Design the pin on which a tractor's lower link hooks up to our implement; there is one on each side, 120 a year.

It mounts in a 12 mm steel plate with a 20.5 mm hole. Zero is the plate's outer face. By ISO 730 category 1 the link's ball runs on a 22 mm diameter, and the shoulder it meets must lie at 4.5 mm. The ball is 35 mm wide. A 10 mm linch pin secures it, with its axis 44 mm beyond the shoulder. Inside the plate, 50 mm are free.

The ball loads the pin at 22 mm with up to 8.4 kN, in any direction, when the lifted machine bounces. The pin must be replaceable, as balls wear it, and it lives in mud and road salt.

At the plate's face the pin is a cantilever: 8.4 kN x 22 mm = 185 N m. The plate's hole allows a 20 mm shank, with a modulus of 785 mm³, so the stress is 235 MPa next to a square shoulder. The M20 thread starts 5 mm behind that face, and the same moment would put 390 MPa on its core. S355 bar this thick yields at 345, so I turn the pin from tempered 42CrMo4 bar, which yields at roughly twice that and also wears more slowly under the ball.

A 34 mm collar, 4.5 mm thick, seats on the plate and is the link's shoulder. Behind it the shank is 40 mm long with an M20 thread, enough for the plate, a lock nut and a few millimetres over. So the pin can be changed without welding.

The 22 mm journal has a 10.2 mm cross hole at 48.5 mm, and a tapered nose that helps the ball on. Zinc plating protects it.

The model, in OpenSCAD:

```openscad
// Lower pin.

$fn = 96;

CHASSIS_W = 650;
HITCH_SPAN = 683;
LOWER_PIN_D = 22;
HITCH_T = 12;

LOWER_COLLAR = HITCH_SPAN / 2 - CHASSIS_W / 2 - HITCH_T;
LOWER_LINCH = LOWER_COLLAR + 44;
LINCH_D = 10;
LOWER_SHANK = [[16, -40], [20, -38], [20, 0], [34, 0], [34, LOWER_COLLAR]];
LOWER_JOURNAL = [
    [16, LOWER_LINCH + 16],
    [LOWER_PIN_D, LOWER_LINCH + 11],
    [LOWER_PIN_D, LOWER_COLLAR],
    [33, LOWER_COLLAR]
];

function reversed(list) = [for (i = [len(list) - 1 : -1 : 0]) list[i]];

// A body of revolution about Z from [diameter, z] corners.
module turned(profile) {
    rotate_extrude()
        polygon([for (p = profile) [p[0] / 2, p[1]]]);
}

// A solid turned piece from its profiles, each of which starts at an end face.
module shaft(first, second) {
    turned(concat(
        [[0, first[0][1]]],
        first,
        reversed(second),
        [[0, second[0][1]]]
    ));
}

difference() {
    shaft(LOWER_SHANK, LOWER_JOURNAL);
    translate([-15, 0, LOWER_LINCH])
        rotate([0, 90, 0])
            cylinder(d = LINCH_D + 0.2, h = 30);
}
```
